- Side armour for the narrow body of a fighting robot, front and rear; two a year. Opponents cut and hammer it.
- Datum: the axle line at the robot's middle. The inner face stands 76 mm from the centre plane.
- Wheel discs turn at ±440 along the axle, and their hub flanges, 155 mm across, begin at ±434. Stay within 400 mm of the axle line.
- Frame rail: M8 threads at ±160 and ±303, 24 below.
- Two sloping floors meet the inner face. Their M8 screws are at ±126, ±185, ±244 and ±303, at 160, 203, 246 and 289 below.
- Drive chains at ±387 are 17 mm wide and reach 83 mm from the centre plane.
- Gearmotors at the ends reach 268 below. A battery hatch closes the middle, its underside 165 below.
- The lid rests on the top edge, 68 above. One 4.8 mm lid screw enters that edge at +184, seen from outside, on the rear wall only; the front wall's pilot stays empty.

HDPE of 20 mm gives under a blow and springs back, where thin metal would stay dented onto the chain. It is routed from sheet, which needs no tooling.

The outline follows what lies behind it. It is 860 mm long, 10 mm clear of each disc and 4 mm clear of its hub flange. It goes 338 mm down at the ends to cover the gearmotors and take the floors' lowest screws, only 165 in the middle, and slopes with the floors between.

The chains stand 7 mm proud of the inner face. A relief of 24 by 96 mm, 10 deep, gives them about 3 mm of air and leaves 10 mm of armour. Both reliefs are blind: a 10 by 60 mm slot through each would bare the chain, 13 mm behind the outer face, to blades and fingertips, and nothing needs one.

Twelve M8 screws sit in 15.5 mm counterbores, 10 deep. A washer of 1.6 and a head of 8 stay just below the surface, where nothing can shear them off. The top edge has a 3.5 mm pilot for the lid's corner screw.

The model, in FreeCAD:

```python
"""Wall. z = 0 is the inner face."""

import math
import FreeCAD as App
import Part
from FreeCAD import Vector

CLEAR = {3: 3.4, 4: 4.5, 5: 5.5, 6: 6.6, 8: 9, 10: 11, 14: 15.5}  # clearance holes
SHEET = 20  # thickness of the HDPE
INSIDE = 76  # walls' inner faces from the middle
WALL_X, WALL_TOP, WALL_LOW, WALL_WAIST = 430, 68, -338, -165
WAIST_X, LOW_X = 86, 322
RAIL_U, RAIL_SCREWS_X = -24, (160, 303)
WALL_BORE, WALL_BORE_DEPTH = 15.5, 10
CHAIN_RELIEF = (24, 96, 10)  # blind, so that the chain stays covered
FLOOR_SLOPE = math.degrees(math.atan2(WALL_WAIST - WALL_LOW, LOW_X - WAIST_X))
FLOOR_AT = (126, -160)
FLOOR_STEP = 73
FLOOR_SCREWS = [k * FLOOR_STEP for k in range(4)]
CORNER_SCREW, CORNER_PILOT = (-184, INSIDE + SHEET / 2), (3.5, 24)
CHAIN_X = 387


def polar(r, angle):
    return r * math.cos(math.radians(angle)), r * math.sin(math.radians(angle))


def mirrored(half):
    """A whole outline from its right half, which runs upward."""
    return [*half, *[(-x, y) for x, y in reversed(half)]]


def rounded(shape, r):
    """A prism with its upright edges filleted."""
    return shape.makeFillet(r, [e for e in shape.Edges if e.BoundBox.ZLength > 1])


def drilled(d, depth, point=140):
    """A hole that goes down from z = 0 and ends in a drill's point."""
    tip = d / 2 / math.tan(math.radians(point / 2))
    hole = Part.makeCylinder(d / 2, depth, Vector(0, 0, -depth))
    return hole.fuse(Part.makeCone(0, d / 2, tip, Vector(0, 0, -depth - tip)))


RAIL_HOLES = [s * x for x in RAIL_SCREWS_X for s in (1, -1)]
WALL_FLOOR_HOLES = [(s * (FLOOR_AT[0] + polar(d, -FLOOR_SLOPE)[0]), FLOOR_AT[1] + polar(d, -FLOOR_SLOPE)[1]) for s in (1, -1) for d in FLOOR_SCREWS]
WALL_HOLES = [(x, RAIL_U) for x in RAIL_HOLES] + WALL_FLOOR_HOLES

outline = [Vector(x, y, 0) for x, y in mirrored([(WAIST_X, WALL_WAIST), (LOW_X, WALL_LOW), (WALL_X, WALL_LOW), (WALL_X, WALL_TOP)])]
wall = Part.Face(Part.makePolygon(outline + outline[:1])).extrude(Vector(0, 0, SHEET))
wall = rounded(wall, 6)

length, width, depth = CHAIN_RELIEF
for x in (CHAIN_X, -CHAIN_X):
    relief = Part.makeBox(length, width, depth, Vector(x - length / 2, -width / 2, 0))
    wall = wall.cut(rounded(relief, 6))

holes = [Part.makeCylinder(CLEAR[8] / 2, SHEET, Vector(x, u, 0)) for x, u in WALL_HOLES]
bores = [Part.makeCylinder(WALL_BORE / 2, WALL_BORE_DEPTH, Vector(x, u, SHEET - WALL_BORE_DEPTH)) for x, u in WALL_HOLES]
wall = wall.cut(holes).cut(bores)

pilot = drilled(*CORNER_PILOT)
pilot.Placement = App.Placement(Vector(-CORNER_SCREW[0], WALL_TOP, SHEET / 2), App.Rotation(Vector(1, 0, 0), -90))
wall = wall.cut(pilot)

result = wall
Part.show(result)
```
